In a robot's base, an overrun pushes a slider sideways onto one of two crush tubes. This part guides the slider and lies inside both tubes.

- It spans two iron ears whose inner faces are 338 mm apart. One M16 screw through each ear holds it and reaches 27 mm beyond that face.
- The crush tubes are Ø52 inside, and Ø48 at a bead halfway along. Their end plates and the slider, 40 mm long, can be bored to suit.
- The slider is struck 39 mm above this part's axis, with up to 110 kN.
- The slider must move freely by hand after years without a crash, and the part should outlast many crashes.
- Dry, dusty place under a cover.

Annual need: 1,200.

Because the blow lands 39 mm above the axis, it tilts the slider and bends the bar: 110 kN × 39 mm = 4.3 kNm. Even if one side took it all, a Ø41 bar would see 4.29 × 10⁶ / 6,740 = 637 MPa. That is just under the 650 MPa that quenched and tempered 42CrMo4 bears at least before it yields, in bars over 40 mm thick. Ø38 would see 796 MPa, too much even for the 750 MPa of thinner bars. Ø41 also leaves 3.5 mm all round at the crush tubes' beads.

The bar is turned and then ground to Ø40.94. A slider bored Ø41 has 0.06 mm of play, enough to move by hand. The surface is oiled against rust.

Its length is 337.96 mm, so it drops between the ears with 0.04 mm to spare and the screws need hardly bend them. Each end is tapped M16, 31 mm deep, which leaves 4 mm beyond the screw's tip.

CAD program (CadQuery, mm):

```python
"""Guide bar."""

from math import ceil, radians, sin, tan
import cadquery as cq

RANGE = {"A1": (-185, 185), "A2": (-40, 93), "A3": (-210, 58), "A4": (-350, 350), "A5": (-120, 120), "A6": (-350, 350)}
PRESS = 0.02
PLAY = 0.06
PITCH = {3: 0.5, 4: 0.7, 5: 0.8, 6: 1, 8: 1.25, 10: 1.5, 12: 1.75, 16: 2, 20: 2.5}
DRILL_POINT = 140

RING_BUFFER_LONG = 75
BUFFER_GAP = 3
A1_STOP_R = 290
STOP_PIN_END_D = 50
BAR_D = 41
SLIDER_LONG = 40
SLIDER_TRAVEL = ceil(A1_STOP_R * sin(radians(RANGE["A1"][1] - 180)) + (STOP_PIN_END_D + SLIDER_LONG) / 2) + BUFFER_GAP
NOTCH_HALF = SLIDER_TRAVEL + SLIDER_LONG / 2 + RING_BUFFER_LONG


def tapped_hole(z, d, depth):
    """What one tapped hole takes away, down from its mouth at height z."""
    pitch = PITCH[d]
    drill = round(d - pitch + 0.01, 1)
    drilled = depth + 2 * pitch
    tip = drilled + drill / 2 * tan(radians(90 - DRILL_POINT / 2))
    return (
        cq.Workplane("XZ", origin=(0, 0, z))
        .polyline([(0, 0), (d / 2, 0), (d / 2, -depth), (drill / 2, -depth), (drill / 2, -drilled), (0, -tip)])
        .close()
        .revolve(360, (0, 0), (0, 1))
    )


BAR_HALF = NOTCH_HALF - PRESS
GUIDE_BAR = cq.Workplane("XY").circle((BAR_D - PLAY) / 2).extrude(BAR_HALF, both=True).edges("%CIRCLE").chamfer(1)
BAR_CUT = tapped_hole(BAR_HALF, 16, 31)

result = GUIDE_BAR.cut(BAR_CUT).cut(BAR_CUT.mirror("XY"))
```
